- Hides the nodding joint between a robot's neck and head, from every side, while the head nods ±23°.
- Datum: the neck's mounting face, z 0, on the vertical neck axis. The nod axis runs along x at z 48.
- The neck's metal fork carries the cup and turns with it. The fork stands on a 30 mm disc, from z 0 to 2; its base, from z 2 to 9, reaches 27 mm from the axis. The disc must sit metal on metal.
- Three screws on each side of the nod axis are tightened along x, on an 8 mm radius; the lower two lie at z 44.
- Cables climb behind the fork, 32 mm from the axis at z 40.
- The head's lower opening, 99 × 102 mm, lies at z 58 and dips round the cup as the head nods.
- Below z −1 stands a fixed collar.
- 700 a year, indoors, hardly loaded; any mould must do without slides.

Narrow below and wide above is what the neighbours ask for, and it is also what a mould without slides likes. The cup starts at 60 mm diameter, just round the fork's base, and flares to 92 mm at the rim, 51 mm up. The flare gives the cables their room. With the head fully nodded, the opening's edge still passes the rim's flank with about 5 mm to spare.

Every wall widens upward, so the core simply lifts out. PC-ABS about 2 mm thick is enough for a cover that carries nothing.

In the floor, a 30.3 mm hole lets the fork's disc through. The 2 mm floor is as thick as the disc is high, so the screws clamp metal only, and the cup is bonded to the fork. Two notches in the rim, 22 mm wide at the bottom and opening upward, let a screwdriver reach the lower nod screws. They run out of the top edge, so they too need no slide.

The cup alone wouldn't hide the joint from every side: 7 mm stand open between its rim and the head's opening when the head is level, and 26 mm on the raised side at full nod, where the opening's edge climbs to z 77; the notches also show the lower screws. So a sleeve of thin dark stretch cloth, 40 mm high, closes all of this. Its lowest 6 mm are bonded round the inside of the cup just under the notches, and it lies folded down in the cup until the nod screws are tight and the cables plugged in. Then its top 4 mm are bonded to the head's underside, round the opening; the head's designer is asked to keep that band free. The 30 mm between them stretch by a quarter to span the 37 mm from z 40 to 77 on the raised side; on the lowered side they reach over the rim and down to the opening's edge, which takes 28 mm.

CAD program (CadQuery, mm):

```python
"""Neck cup. Heights count from the floor under the robot: the neck's mounting face, z 0 in the brief, lies at NECK_Z."""

import cadquery as cq

THIN_WALL = 2
INLAY_GAP = 0.15
NECK_Z = 1452
NOD_Z = 1500
HORN_D = 30


def revolved(*corners):
    """A solid about z from corners (diameter, z) or (diameter, z, radius)."""
    points = [(c[0] / 2, c[1]) for c in corners]
    profile = cq.Sketch().polygon([*points, points[0]])
    for d, z, radius in (c for c in corners if len(c) > 2):
        corner = cq.selectors.NearestToPointSelector((d / 2, z, 0))
        profile = profile.reset().vertices(corner).fillet(radius)
    return cq.Workplane("XZ").placeSketch(profile.reset()).revolve(360, (0, 0, 0), (0, 1, 0))


outside = revolved(
    (0, NECK_Z),
    (60, NECK_Z, 3),
    (64, NECK_Z + 16, 6),
    (90, NECK_Z + 32, 14),
    (92, NOD_Z + 3),
    (0, NOD_Z + 3),
)
horn_recess = cq.Workplane("XY", origin=(0, 0, NECK_Z)).circle(HORN_D / 2 + INLAY_GAP).extrude(3)

room = revolved(
    (0, NECK_Z + THIN_WALL),
    (56.5, NECK_Z + THIN_WALL, 1),
    (60, NECK_Z + 17, 8),
    (86, NECK_Z + 33, 12),
    (88, NOD_Z + 3),
    (0, NOD_Z + 3),
)

# the driver reaches the nod servo's screws through these; the cloth sleeve is bonded in just under them
notch = (
    cq.Sketch()
    .polygon([(11, NOD_Z - 8), (13, NOD_Z + 4), (-13, NOD_Z + 4), (-11, NOD_Z - 8), (11, NOD_Z - 8)])
    .vertices("<Y")
    .fillet(3)
    .reset()
)
notches = cq.Workplane("YZ").placeSketch(notch).extrude(60, both=True)

result = outside.cut(horn_recess).cut(room).cut(notches)
```
